Two identical pieces form the nut of a vertical lift and take up the play on a Tr 12 × 2 stainless screw turning at 1500 rpm. They enter a 20 mm bore, 43.2 long, from opposite ends: one is fixed by two M4 screws, the other floats 0.5 mm off its end on two 4 mm shoulders, all 14.5 mm either side of the screw's axis, and a spring 18 mm across needs 15 mm of length between them. The thread has 0.05 mm of backlash, the load is 240 N, 480 at peak, with grease, and neighbouring bearings leave 50 mm along the line of the holes at each end face, and a bellows 14 mm in front of the axis leaves 28 mm across it; 400 pieces a year.

The piece slides on steel at π × 11 mm × 25 turns a second = 0.86 m/s, so it is tin bronze. Body, flange face and thread are turned in one chucking to keep the thread square to its seat.

A 14 mm body and a 5 mm flange give 19 mm of thread, or 9.5 turns. With 1 mm of flank depth that is 328 mm², and 480 N presses with 1.5 MPa. Two such bodies leave 15.7 mm for the spring.

The flange is 38 mm across, which fits between the bearings, and is cut to 24 the other way to stay within the 28 mm. Its 4.3 mm holes pass an M4 screw and also slide on a 4 mm shoulder, so one piece serves both ends.

The thread's start matters. At one hole, the groove passes the line of the holes 1.825 mm from the flange's seat; at the other, half a turn on, it is 1 mm out of step with that. With the floating piece 0.5 mm off and the first hole of both pieces on the same side, the two then bear on opposite flanks. A thread gauge sets this before the holes are milled.

On a plain flange, nothing tells the two holes apart. With one piece put in half a turn round, the threads are 1 mm out of step, the float takes up only 0.5, and the screw jams on its way from one piece into the other. So a notch 0.5 mm deep marks the rim at the first hole, and the two pieces go in with their notches on the same side. A 3 mm cutter mills it along with the holes, and it leaves 1.85 mm of metal outside the hole.

CAD program (CadQuery, mm):

```python
"""Nut half, drawn as the lower one, with its flange's seat on z = 0.
The upper half is screwed to the carriage, the block with the 20 mm bore; the lower floats on two shoulder screws, and a spring parts them."""

import math
import cadquery as cq

SIDES = (-1, 1)
LEAD_IN = 0.4
BUSH_SPAN = 46
BUSH_GROOVE_W = 1.3
CIRCLIP_PLAY = 0.1  # at each end, between the carriage and the rings that hold the neighbouring bearings
CARRIAGE_H = BUSH_SPAN - 2 * (BUSH_GROOVE_W + CIRCLIP_PLAY)
SCREW_D, LEAD, FLANK, CREST_GAP, BACKLASH = 12, 2, 15, 0.25, 0.05  # Tr 12 x 2, ISO 2904
SCREW_PITCH_D, NUT_BORE_D = SCREW_D - LEAD / 2, SCREW_D - LEAD
SCREW_ROOT_D, NUT_ROOT_D = NUT_BORE_D - 2 * CREST_GAP, SCREW_D + 2 * CREST_GAP
NUT_D, NUT_BODY, NUT_FLANGE_D, NUT_FLANGE_W, NUT_FLANGE_T, NUT_HOLE_D, NUT_HOLE_X, NUT_GAP = 20, 14, 38, 24, 5, 4.3, 14.5, 0.5
NUT_TIMING = (CARRIAGE_H + NUT_GAP - BACKLASH) / 2 % LEAD  # the groove passes the hole on +x at this height, so the halves bear on opposite flanks
NOTCH_D, NOTCH_DEPTH = 3, 0.5  # marks the hole on +x; both halves go in with their notches on the same side


def groove_width(d, male):
    """Of the trapezoidal thread at that diameter; the backlash comes off the screw."""
    taper = (d - SCREW_PITCH_D) * math.tan(math.radians(FLANK))
    return LEAD / 2 + (BACKLASH + taper if male else -taper)


def thread_grooves(male, timing, start, stop):
    """The turns of the trapezoidal groove from start to stop along z; one passes +x at the height timing."""
    inner, outer = ((d / 2, groove_width(d, male) / 2) for d in (SCREW_ROOT_D, NUT_ROOT_D))
    helix = cq.Wire.makeHelix(LEAD, LEAD, SCREW_PITCH_D / 2)
    turn = (
        cq.Workplane("XZ")
        .polyline([(inner[0], -inner[1]), (outer[0], -outer[1]), outer, inner])
        .close()
        .sweep(helix, isFrenet=True)
        .val()
    )
    first, last = math.floor((start - timing) / LEAD - 0.5), math.ceil((stop - timing) / LEAD + 0.5)
    return [turn.moved(cq.Location((0, 0, timing + k * LEAD))) for k in range(first, last)]


grooves = thread_grooves(False, NUT_TIMING, -NUT_FLANGE_T, NUT_BODY)
body = cq.Workplane().circle((NUT_D - 0.1) / 2).extrude(NUT_BODY).faces(">Z").edges().chamfer(LEAD_IN)
nut = (
    cq.Workplane()
    .circle(NUT_FLANGE_D / 2)
    .extrude(-NUT_FLANGE_T)
    .intersect(cq.Workplane().rect(2 * NUT_FLANGE_D, NUT_FLANGE_W).extrude(-NUT_FLANGE_T))
    .union(body)
    .faces(">Z")
    .workplane(origin=(0, 0, 0))
    .hole(NUT_BORE_D)
    .pushPoints([(side * NUT_HOLE_X, 0) for side in SIDES])
    .hole(NUT_HOLE_D)
    .pushPoints([(NUT_FLANGE_D / 2 - NOTCH_DEPTH + NOTCH_D / 2, 0)])
    .hole(NOTCH_D)
)

result = cq.Workplane(obj=nut.val().cut(*grooves).clean())
```
